Two small servo motors drive a robot's wrist by toothed belts, and each hangs from a plate like this on the forearm's web, where it must shift to tension its belt. The motor weighs 0.7 kg and has a 40 mm square flange, a 30 mm spigot 2.5 mm high and two screw holes for M4 on a 46 mm circle. These lie on one diagonal for one motor and on the other for its opposite number. From the motor's axis, the web has M4 threads at (-30, 0) and (30, ±13), and an 80 × 45 mm recess round a 48 × 43 window. Tensioning takes ±2 mm along x. A belt passes 7.5 mm above the web, over the front threads. Belt pull stays under 150 N, and 800 plates a year are needed.

One flat plate can serve both motors if it carries four M4 threads on the 46 mm circle, two for each diagonal. It is laser cut from S235, tapped and zinc plated.

Thickness is set from two sides. The M4 threads want length, and 4 mm gives nearly six turns. The belt limits the height: 4 mm of plate and a 2.2 mm button head make 6.2 mm, which leaves 1.3 mm under it.

The outline is 74 × 44 mm. In the recess this gives 3 mm each way along x, enough for the ±2 mm of travel, and 0.5 mm each way across.

Three slots, 4.5 mm wide with ±2 mm of travel, take the web's screws. These have 0.25 mm of play on each side, less than the plate has in the recess, so it is the slots that make it slide straight. A 30.3 mm hole centres the motor's spigot.

The model, in build123d:

```python
"""Wrist motor plate."""

import math
from collections import namedtuple
from build123d import *

CLEAR = {3: 3.4, 4: 4.5, 5: 5.5, 6: 6.6, 8: 9, 10: 11, 14: 15.5}
Motor = namedtuple("Motor", "frame body cap_d cap spigot spigot_h shaft shaft_l key pcd screw screws flange socket")
MOTOR_40 = Motor(40, 88, 36, 20, 30, 2.5, 8, 25, 3, 46, 4, 2, 5, 0)
WRIST_PLATE_T = 4
SLIDE = 2


def point(way, level, u=0, v=0):
    return Vector({"X": (level, u, v), "Y": (u, level, v), "Z": (u, v, level)}[way[-1]])


def polar(r, angle, about=(0, 0)):
    return about[0] + r * math.cos(math.radians(angle)), about[1] + r * math.sin(math.radians(angle))


def ring(pcd, count, first=0, about=(0, 0)):
    return [polar(pcd / 2, first + 360 * k / count, about) for k in range(count)]


def bends(*corners):
    """The circles that round the inner corners (u, v, radius) of a path."""
    circles = []
    for a, b, c in zip(corners, corners[1:], corners[2:]):
        back, on = (Vector(*a[:2]) - Vector(*b[:2])).normalized(), (Vector(*c[:2]) - Vector(*b[:2])).normalized()
        centre = Vector(*b[:2]) + (back + on).normalized() * b[2] / math.sin(math.radians(back.get_angle(on) / 2))
        circles.append((centre.X, centre.Y, math.copysign(b[2], on.cross(back).Z)))
    return circles


def rounded(*corners):
    """An outline is a list of circles (u, v, r) that a band runs round anticlockwise; r < 0 is a hollow curve."""
    return bends(corners[-1], *corners, corners[0])


def oblong(u0, u1, v0, v1, r):
    return rounded((u0, v0, r), (u1, v0, r), (u1, v1, r), (u0, v1, r))


def centred(at, du, dv, r):
    return oblong(at[0] - du / 2, at[0] + du / 2, at[1] - dv / 2, at[1] + dv / 2, r)


def arcs(circles):
    """For each circle of an outline: where the band meets it, the middle of its arc, and where it leaves."""
    headings = []
    for (u, v, r), (u2, v2, r2) in zip(circles, circles[1:] + circles[:1]):
        spread = (r2 - r) / math.hypot(u2 - u, v2 - v)
        headings.append(math.degrees(math.atan2(v2 - v, u2 - u) - math.asin(spread if abs(spread) < 1 - 1e-9 else round(spread))))
    out = []
    for (u, v, r), come, go in zip(circles, headings[-1:] + headings[:-1], headings):
        sweep = (go - come) % 360 if r > 0 else -((come - go) % 360)
        out.append([polar(r, come - 90 + sweep * f, (u, v)) for f in (0, 0.5, 1)])
    return out


def outline(way, level, circles):
    """The face inside an outline."""
    with BuildSketch(Plane(point(way, level), x_dir=point(way, 0, 1, 0), z_dir=point(way, 0, 1, 0).cross(point(way, 0, 0, 1)))) as sketch:
        if len(circles) == 1:
            with Locations(circles[0][:2]):
                Circle(circles[0][2])
        else:
            turns = arcs(circles)
            with BuildLine():
                for arc, after in zip(turns, turns[1:] + turns[:1]):
                    ThreePointArc(*arc)
                    if math.dist(arc[2], after[0]) > 1e-5:
                        Line(arc[2], after[0])
            make_face()
    return sketch.sketch.face()


def plate_spots(at):
    return [(at[0] - 30, at[1]), (at[0] + 30, at[1] + 13), (at[0] + 30, at[1] - 13)]


def slot(at, d=CLEAR[4]):
    return [(at[0] - SLIDE, at[1], d / 2), (at[0] + SLIDE, at[1], d / 2)]


Flat = namedtuple("Flat", "thickness outline holes openings tapped", defaults=((), (), ()))


def sized(spots, d):
    return [(*at, d) for at in spots]


WRIST_PLATE = Flat(WRIST_PLATE_T, centred((0, 0), 74, 44, 7), [(0, 0, MOTOR_40.spigot + 0.3)], [slot(at) for at in plate_spots((0, 0))], sized(ring(MOTOR_40.pcd, 4, 45), 4))
flat = WRIST_PLATE

with BuildPart() as piece:
    extrude(outline("Z", 0, flat.outline), flat.thickness, dir=(0, 0, 1))
    for u, v, d in (*flat.holes, *flat.tapped):
        with Locations((u, v, flat.thickness)):
            Hole(d / 2)
    for opening in flat.openings:
        extrude(outline("Z", 0, opening), flat.thickness, dir=(0, 0, 1), mode=Mode.SUBTRACT)

result = piece.part
```
